Each front corner of a mobile robot's body needs an upright skin, left and right, 600 a year in all. Measure from the upright line where the side face and the front face would meet, and heights from the floor. The side cover ends 184.5 mm back along the side, and the front cover 109.5 mm along the front; both are 1.5 mm sheet and want a 1 mm gap. The bumper below ends at 51.5 mm and follows a 90 mm corner radius. A flat shoulder plate is welded on top, its underside at 204.5 mm. A small fixing foot is welded inside the side leg, 75 mm up. The bumper stands 15 mm proud and takes the knocks, so the skin sees only hands and cleaning, indoors.

This wall carries no load, so it matches the neighbouring covers: 1.5 mm DC01, laser cut as a plain rectangle and rolled to 90 mm outside radius. A roll gives the large radius without a die. Edges straight from the laser are too sharp for hands, so the blank is brushed on both faces before rolling, which breaks them 0.2 to 0.5 mm. The program draws them square.

The straight leg along the side is 93.5 mm long, which gives the foot a flat place to be welded. The front leg is 18.5 mm. Both ends stop 1 mm short of the next cover. The wall is 152.5 mm high, from 52 mm above the floor to the underside of the shoulder plate.

It has no holes and its upper and lower edges are the same. Turned upside down, the left wall becomes the right one, so one blank and one rolling set-up cover both corners. After welding to shoulder and foot it is powder coated with them.

The part in FreeCAD (millimetres):

```python
"""Front corner wall, the left one. x and y count from the robot's middle and the front faces -y, so the side and front faces would meet at x 308, y -500. z = 0 is the wall's half height, 128.25 above the floor."""

import math
import FreeCAD as App
import Part
from FreeCAD import Vector

# The blank is brushed on both faces before rolling, which breaks its cut edges 0.2 to 0.5; drawn square

SKIRT_X, SKIRT_Y, SKIRT_R = 308, 500, 90
SKIRT_Z, SHOULDER_Z = 52, 206
SKIN, SEAM = 1.5, 1  # cover sheet, and the gap between covers
SIDE_SEAM = 316
FRONT_SEAM = 199

CORNER_Z = (SKIRT_Z + SHOULDER_Z - SKIN) / 2
edge = FRONT_SEAM + SEAM / 2
side = -SIDE_SEAM - SEAM / 2

half = CORNER_Z - SKIRT_Z
centre = Vector(SKIRT_X - SKIRT_R, -SKIRT_Y + SKIRT_R, -half)


def face_line(r):
    """One face of the sheet in section, from the side seam round the bend of radius r to the front seam."""
    a = Vector(centre.x + r, side, -half)
    b = Vector(centre.x + r, centre.y, -half)
    middle = centre + Vector(r * math.sqrt(0.5), -r * math.sqrt(0.5), 0)
    c = Vector(centre.x, centre.y - r, -half)
    d = Vector(edge, centre.y - r, -half)
    edges = [
        Part.LineSegment(a, b).toShape(),
        Part.Arc(b, middle, c).toShape(),
        Part.LineSegment(c, d).toShape(),
    ]
    return edges, a, d


outside, outside_start, outside_end = face_line(SKIRT_R)
inside, inside_start, inside_end = face_line(SKIRT_R - SKIN)
front_end = Part.LineSegment(outside_end, inside_end).toShape()
side_end = Part.LineSegment(inside_start, outside_start).toShape()

section = Part.Face(Part.Wire(outside + [front_end] + inside[::-1] + [side_end]))
wall = section.extrude(Vector(0, 0, 2 * half))

result = wall
Part.show(result)
```
